- Fixed plate of a tester's lower table axis; carries two rails and a ball screw. 40 a year.
- Datum: plate centre, on the floor where the screw's bearings stand; u along the travel, v across, mm.
- Rails: 15 wide, 320 long, at v ±75, feet 19 above the floor; M4 at u ±30, ±90, ±150. Their blocks run 4.5 above the rail's foot.
- Bearing block, 58 wide: M4 at u 128 and 151, v ±22; 4 mm dowels at u 139.5, v ±22.
- End support, 44 wide: M4 at u −154, v ±17.2; dowels at v ±8.
- Scale: M3 at u −132 and 88, v 25.3. Limit sensors: M3 at u −123 and 79, v 0.
- Below: a flat plinth with M6 threads at (±150, ±48) and dowels at (0, ±48).
- Load: 400 N down near the centre, 110 N that travels 100 each way, 200 N sideways; screw thrust 900 N, and 1,800 N in an overrun.
- Mass counts.

Rails and bearings must lie parallel, so their seats belong in one piece and one set-up. The base is milled from 6061-T6 plate: rail seats, floor and holes from above, then the underside.

It is a channel, 340 × 171 mm. The floor is 8 mm thick, which gives the M4 threads two diameters and lets dowel holes be reamed right through. Two ribs, 18.5 mm wide, raise the rails by 19 mm.

Each rib has a shoulder on its outer side, 3 mm wide and 3 mm high, against which the rail is pushed. The blocks run 4.5 mm above the seat, so they clear it by 1.5 mm.

The flat plinth backs the floor, so four windows of 126 × 27 mm can go through it. They save about 0.29 kg. The M6 screws stand outside the windows, near the ends, and two dowels at mid-length fix the base's direction.

CAD program (CadQuery, mm):

```python
"""Table base."""

import math
import cadquery as cq

SIDES = (-1, 1)
RAIL_W, RAIL_H, RAIL_PITCH, RAIL_SUNK = 15, 12.5, 60, 5.3  # size 15 profile rail
RIB_H, RIB_IN, LIP = 19, 8, 3
NUT_FLANGE = 5
HOUSING_L = 28
BLOCK_LIP = 5
BLOCK_HOLES_U, BLOCK_HOLES_V = (24, 47), 22
SUPPORT_L = 12
SUPPORT_HOLES = 17.2
SUPPORT_DOWELS = 8
BUMPER = (21, 13, 5)
SCALE_V = 25.3
SWITCH_EYE, SWITCH_HOLE = 8, 6
TRIP, OVERTRAVEL = 1, 2  # past each end of the working travel the limit sensor trips, and then the bumper meets
X_TRAVEL = 100
TABLE_BASE, TABLE_BASE_SCREWS = (340, 8), (150, 48)
PITCH = {4: 0.7}
CLEAR = {6: 6.6}
DOWEL_PRESS, DOWEL_SLIP = 3.98, 4.03

# x points to the motor, and z = 0 is the floor of the channel
length, floor = TABLE_BASE
gauge, rail_length, nut = 75, 320, -22
width = 2 * (gauge + LIP) + RAIL_W
reach = X_TRAVEL + OVERTRAVEL
scale = 2 * reach + 24
block = nut + reach + HOUSING_L / 2 + BUMPER[2] + BLOCK_LIP
end = nut - reach - HOUSING_L / 2 - NUT_FLANGE - BUMPER[2]
support = end - SUPPORT_L / 2
switch = X_TRAVEL + TRIP + HOUSING_L / 2 - SWITCH_EYE - SWITCH_HOLE

block_screws = [(block + u, s * BLOCK_HOLES_V) for s in SIDES for u in BLOCK_HOLES_U]
block_dowels = [(block + sum(BLOCK_HOLES_U) / 2, s * BLOCK_HOLES_V) for s in SIDES]
support_screws = [(support, s * SUPPORT_HOLES) for s in SIDES]
support_dowels = [(support, s * SUPPORT_DOWELS) for s in SIDES]
switch_screws = [(nut + s * switch, 0) for s in SIDES]
scale_screws = [(nut + s * (scale / 2 - 4), SCALE_V) for s in SIDES]
base_screws = [(s * TABLE_BASE_SCREWS[0], t * TABLE_BASE_SCREWS[1]) for s in SIDES for t in SIDES]
base_dowels = [(0, s * TABLE_BASE_SCREWS[1]) for s in SIDES]

# A floor and two ribs, each with a shoulder for its rail
half = [
    (width / 2, -floor),
    (width / 2, RIB_H + LIP),
    (gauge + RAIL_W / 2, RIB_H + LIP),
    (gauge + RAIL_W / 2, RIB_H),
    (gauge - RIB_IN, RIB_H),
    (gauge - RIB_IN, 0),
]
base = (
    cq.Workplane("YZ")
    .polyline(half + [(-y, z) for y, z in reversed(half)])
    .close()
    .extrude(length / 2, both=True)
)

# Windows in the floor
x0, x1, y0, y1 = 10, 136, 35, 62
windows = (
    cq.Workplane("XY")
    .rarray(x0 + x1, y0 + y1, 2, 2)
    .rect(x1 - x0, y1 - y0)
    .extrude(-floor)
    .edges("|Z")
    .fillet(7)
)
base = base.cut(windows)

# Threads for the rail screws, M4x16
rail_count = int((rail_length - 20) // RAIL_PITCH) + 1
thread = math.ceil(16 + RAIL_SUNK - RAIL_H + 1.5 * PITCH[4])
base = (
    base.copyWorkplane(cq.Workplane("XY", origin=(0, 0, RIB_H)))
    .rarray(RAIL_PITCH, 2 * gauge, rail_count, 2)
    .hole(4, thread)
    .rarray(RAIL_PITCH, 2 * gauge, rail_count, 2)
    .hole(round(4 - PITCH[4], 1), thread + 2 * PITCH[4])
)

# Holes through the floor
base = (
    base.copyWorkplane(cq.Workplane("XY"))
    .pushPoints(block_screws + support_screws)
    .hole(4)
    .pushPoints(switch_screws + scale_screws)
    .hole(3)
    .pushPoints(block_dowels + support_dowels)
    .hole(DOWEL_PRESS)
    .pushPoints(base_screws)
    .hole(CLEAR[6])
    .pushPoints(base_dowels)
    .hole(DOWEL_SLIP)
)

result = base
```
